- Two of these carry and drive a 1 kg rover over loose, abrasive soil simulant, on slopes up to 20°.
- Datum: the wheel's inner side plane, 5 mm from the body; outward positive.
- Axle height: 50 mm. The outer side, washer and screw included, may reach 38 mm from the datum, as the rover is 200 mm wide.
- Shaft: 7.95 mm with a flat 3.45 mm from its axis, ending at 34.6. The wheel is clamped against a 10 mm sleeve whose end is at 29, by an M3 screw and a 13 mm washer.
- A fixed bearing boss stands inside the wheel: 24 mm across up to 16.6, then 29 mm up to 28.5. The wheel should shield it from dust.
- The bearings' centres are at 9.5 and 20; the ground load should fall between them.
- Loads: 0.5 N m torque, 100 N inward at 42 mm radius, and about 800 N on the tread in a drop.
- Quantity: 20 a year.

Grip, lightness and a dust shield go into one piece of 7075-T6, turned from bar, then milled and drilled. At 20 a year that needs no mould.

The tread is 38 mm wide, so its middle, at 19 mm, lies between the bearings. Sixteen grousers stand 7 mm above a 1.5 mm drum. Their tops are crowned by 2 mm and rounded at the ends, so the wheel can pivot without digging in its corners. 720 holes of 2.3 mm take about 13 g off the drum.

Six spokes, 3.5 × 2.5 mm, run from the inner edge ring and turn 45° into the wheel to reach the hub. The outer side stays open, so soil can fall out. Under the side push the worst spoke carries about 52 N; as a cantilever that is 335 MPa, against a yield near 500.

The hub widens into a cup of 30 mm bore over the boss, with 0.5 mm of radial gap as a labyrinth. A D bore takes the torque.

The part in CadQuery (millimetres):

```python
"""Wheel."""

import math
import cadquery as cq

WHEEL_R = 50  # over the grousers
WHEEL_W = 38
DRUM_R = 43
DRUM_WALL = 1.5
EDGE_RING_R = 40  # inside of the two edge rings
EDGE_RING_W = 2.5
GROUSERS = 16
GROUSER_T = 1.6
GROUSER_ROOT_R = 2
CROWN_R = 90  # arc of a grouser's top
SHOULDER_R = 4  # rounds its ends
MESH_D = 2.3
MESH_COLUMNS = 13
MESH_COLUMN_PITCH = 2.5
MESH_STEP = 4  # degrees between the holes of a column
GROUSER_HOLE_D = 1.5
GROUSER_HOLES = 13
GROUSER_HOLE_PITCH = 2.4
GROUSER_HOLE_ROWS = (3.2, 1.7)  # under the crown
GROUSER_HOLE_TILT = 6  # the drill passes over the next grouser
SPOKES = 6  # count
SPOKE_W = 3.5
SPOKE_KNEE_R = (28, 29)  # where inner and outer face turn 45 degrees into the wheel
SPOKE_ROOT_R = 3.2
CUP_R = 16.5  # the hub's cup covers the bearing boss as a labyrinth
CUP_BORE_R = 15
CUP_FLOOR_Z = 29
CUP_TOP_Z = 31.5
HUB_R = 7
HUB_TOP_Z = 35
HUB_BORE = 8  # 8 mm D shaft, 7.5 over the flat
HUB_FLAT = 3.5


def polar(radius, degrees):
    return radius * math.cos(math.radians(degrees)), radius * math.sin(math.radians(degrees))


def d_shape(diameter, flat):
    """A circle with one flat, on its +x side."""
    radius = diameter / 2
    half_flat = math.sqrt(radius**2 - flat**2)
    return cq.Workplane("XY").moveTo(flat, half_flat).threePointArc((-radius, 0), (flat, -half_flat)).close()


def crown_radius(z):
    """Radius of a grouser's top, between its rounded ends."""
    return WHEEL_R - CROWN_R + math.sqrt(CROWN_R**2 - (z - WHEEL_W / 2) ** 2)


def wheel_section():
    """Half section (radius, z) of the turned wheel: crowned tread, edge rings, dished web, cup and hub."""
    inner_knee, outer_knee = SPOKE_KNEE_R
    drum_bore, edge = DRUM_R - DRUM_WALL, crown_radius(0)
    outline = (
        cq.Workplane("XY")
        .polyline([(edge, WHEEL_W), (EDGE_RING_R, WHEEL_W), (EDGE_RING_R, WHEEL_W - EDGE_RING_W), (drum_bore, WHEEL_W - EDGE_RING_W),
                   (drum_bore, EDGE_RING_W), (outer_knee, EDGE_RING_W), (CUP_R, EDGE_RING_W + outer_knee - CUP_R), (CUP_R, CUP_TOP_Z),
                   (HUB_R, CUP_TOP_Z), (HUB_R, HUB_TOP_Z), (0, HUB_TOP_Z), (0, CUP_FLOOR_Z), (CUP_BORE_R, CUP_FLOOR_Z),
                   (CUP_BORE_R, inner_knee - CUP_R), (CUP_R, inner_knee - CUP_R), (inner_knee, 0), (edge, 0)])
        .threePointArc((WHEEL_R, WHEEL_W / 2), (edge, WHEEL_W))
        .close()
    )
    return cq.Sketch().face(outline.val()).vertices(">X").fillet(SHOULDER_R).reset()


def tread():
    """The drum with its grousers, which stand out past the crown."""
    grousers = (
        cq.Workplane("XY")
        .polarArray(WHEEL_R, 0, 360, GROUSERS)
        .rect(2 * (WHEEL_R - EDGE_RING_R), GROUSER_T)
        .extrude(WHEEL_W)
    )
    return (
        cq.Workplane("XY")
        .circle(DRUM_R)
        .extrude(WHEEL_W)
        .union(grousers)
        .edges("|Z")
        .filter(lambda e: math.hypot(e.Center().x, e.Center().y) < WHEEL_R)
        .fillet(GROUSER_ROOT_R)
    )


def spoke_windows():
    return (
        cq.Sketch()
        .circle(EDGE_RING_R)
        .circle(CUP_R, mode="s")
        .parray(WHEEL_R / 2, 0, 360, SPOKES)
        .rect(WHEEL_R, SPOKE_W, mode="s")
        .reset()
        .vertices()
        .fillet(SPOKE_ROOT_R)
        .reset()
    )


def drum_holes():
    """Mouth and outward direction of each hole in the drum: columns of three and four in turn, between the grousers."""
    holes = []
    for field in range(GROUSERS):
        for column in range(MESH_COLUMNS):
            z, count = WHEEL_W / 2 + (column - (MESH_COLUMNS - 1) / 2) * MESH_COLUMN_PITCH, 3 + column % 2
            for row in range(count):
                angle = (field + 0.5) * 360 / GROUSERS + (row - (count - 1) / 2) * MESH_STEP
                holes.append(((*polar(DRUM_R, angle), z), (*polar(1, angle), 0)))
    return holes


def grouser_holes():
    """Middle and direction of each hole through the grousers: two staggered rows under the crown."""
    holes = []
    for grouser in range(GROUSERS):
        angle = grouser * 360 / GROUSERS
        for k in range(GROUSER_HOLES):
            z = WHEEL_W / 2 + (k - (GROUSER_HOLES - 1) / 2) * GROUSER_HOLE_PITCH
            holes.append(((*polar(crown_radius(z) - GROUSER_HOLE_ROWS[k % 2], angle), z), (*polar(1, angle + 90 - GROUSER_HOLE_TILT), 0)))
    return holes


def drills(holes, diameter, length):
    """One cylinder per hole, centred on its point."""
    cylinders = []
    for at, way in holes:
        direction = cq.Vector(*way)
        start = cq.Vector(*at) - direction * (length / 2)
        cylinders.append(cq.Solid.makeCylinder(diameter / 2, length, start, direction))
    return cq.Compound.makeCompound(cylinders)


wheel = (
    cq.Workplane("XZ")
    .placeSketch(wheel_section())
    .revolve(360, (0, 0, 0), (0, 1, 0))
    .intersect(tread())
    .cut(cq.Workplane("XY").placeSketch(spoke_windows()).extrude(CUP_FLOOR_Z))
    .cut(d_shape(HUB_BORE, HUB_FLAT).extrude(WHEEL_W))
    .cut(drills(drum_holes(), MESH_D, 2 * DRUM_WALL + 0.4))
    .cut(drills(grouser_holes(), GROUSER_HOLE_D, 2 * GROUSER_T))
)

result = wheel
```
